This is the turning top of a drone's lift motor. It carries the magnet ring and drives the propeller: 24 N m and 445 N of lift at most, at up to 2,600 rpm.

Datum is the face on which the propeller hub sits; depths run downward. The hub takes four M6 screws on a 44 mm circle. The shaft is 17.04 mm where it is pressed in, and its 22 mm head bears on the datum face. At 21 mm depth the part must stand on a bearing's inner ring, 22.8 mm across, without touching the fixed rim round it, which is 29.4 mm inside and starts at 18 mm depth. The magnet ring, 144 mm inside and 150 outside, begins at 12 mm depth, and the magnets on its inside at 17 mm. The windings reach up to 11 mm depth between radii of 50 and 64.5 mm. Air should pass, and rain must not collect. 16,000 a year.

A thin dish with bosses and ribs, wanted by the thousand, suits die casting in A380. Machining is kept to the hub's pad, the bore, foot and magnet ring's seat, and the four threads. Bore and seat are turned in one chucking, so that it runs true.

The web is about 2.7 mm thick and clears the windings by 3.6 mm. Eight radial ribs stiffen it and stir the air; between them eight 15 mm windows let it through and drain water. The ribs start at 4.9 mm depth, inside the metal all along. From 6 mm, their inner ends would poke up to 1 mm through the underside beside the pad and widen downward there, so the lower half of the die would catch on them.

The central boss gives the shaft a bore 21 mm long and narrows at its foot to about 22 mm, so it stands on the inner ring alone. Lift reaches the shaft through the head above the pad, not through the press fit. Four bosses give the M6 screws 12 mm of thread. At peak torque each screw sees 24 / (4 × 0.022) = 273 N. A spigot 3 mm deep centres the magnet ring, which is bonded on.

CAD program (CadQuery, mm):

```python
"""Bell. z runs up from the motor's foot; the datum face lies at z = 62, so a depth is 62 - z."""

from math import radians, tan
import cadquery as cq

MOTOR_D = 150
SHAFT_D = 17
BEARING_W = 10
BEARING_Z = (0, 31)
BEARING_TOP = BEARING_Z[1] + BEARING_W
RING_TOP = 50
RING_SEAT = 144
BELL_TOP = 62
HUB_PCD = 44


def turned(profile):
    """A profile (r, z) or (r, z, radius) revolved about the z axis."""
    points = [corner[:2] for corner in profile]
    section = cq.Sketch().polygon(points + points[:1])
    for corner in profile:
        if len(corner) > 2:
            nearest = cq.selectors.NearestToPointSelector((corner[0], corner[1], 0))
            section = section.reset().vertices(nearest).fillet(corner[2])
    return cq.Workplane("XZ").placeSketch(section.reset()).revolve(360, (0, 0, 0), (0, 1, 0))


def pin(d, start, end, draft):
    """A round pin, d across at its start, narrowing downward by its draft."""
    h = start - end
    return cq.Solid.makeCone(d / 2, d / 2 - h * tan(radians(draft)), h, cq.Vector(0, 0, start), cq.Vector(0, 0, -1))


r, seat, bore, top = MOTOR_D / 2, RING_SEAT / 2 - 0.03, SHAFT_D / 2, BELL_TOP + 0.5

body = turned([
    (bore - 0.4, BEARING_TOP - 0.5), (11.2, BEARING_TOP - 0.5), (11.5, 45), (13, 46), (13.5, 58.5, 1), (29, 58.5, 1),
    (33, 55.5, 1), (seat - 2.5, 54.5, 1), (seat - 2, RING_TOP - 3), (seat + 0.4, RING_TOP - 3),
    (seat + 0.6, RING_TOP - 0.5), (r, RING_TOP - 0.5), (r - 0.3, 57, 2), (34, 58.2, 1), (30, top), (bore - 1.2, top),
])

boss = pin(11.5, 59, 50, 3)
body = body.union(
    cq.Workplane("XY").polarArray(HUB_PCD / 2, 45, 360, 4).eachpoint(lambda loc: boss.moved(loc))
)

# fan ribs; they start inside the metal, clear of the underside
rib_h = 60.5 - 57.1
inset = rib_h * tan(radians(4))
rib_foot = cq.Sketch().rect(37, 2.6).vertices().fillet(1).reset()
rib_top = cq.Sketch().rect(37 - 2 * inset, 2.6 - 2 * inset).vertices().fillet(1 - inset).reset()
rib = (
    cq.Workplane("XY", origin=(49.5, 0, 57.1))
    .placeSketch(rib_foot, rib_top.moved(cq.Location(cq.Vector(0, 0, rib_h))))
    .loft(ruled=True)
)
for angle in range(0, 360, 45):
    body = body.union(rib.rotate((0, 0, 0), (0, 0, 1), angle))

vent = pin(15, 59, 54, 5)
body = body.cut(
    cq.Workplane("XY").polarArray(44, 22.5, 360, 8).eachpoint(lambda loc: vent.moved(loc))
)

# machined faces
body = (
    body
    .cut(cq.Workplane("XY", origin=(0, 0, 40)).circle(bore).extrude(top - 40))
    .cut(cq.Workplane("XY", origin=(0, 0, BELL_TOP)).circle(35).extrude(top - BELL_TOP))
    .cut(cq.Workplane("XY", origin=(0, 0, 40)).circle(13).extrude(BEARING_TOP - 40))
    .cut(cq.Workplane("XY", origin=(0, 0, 45)).circle(r + 1).circle(seat).extrude(RING_TOP - 45))
)

# M6 hub screws, through the bosses
body = body.cut(
    cq.Workplane("XY", origin=(0, 0, BELL_TOP)).polarArray(HUB_PCD / 2, 45, 360, 4).circle(3).extrude(-15)
)

result = body
```
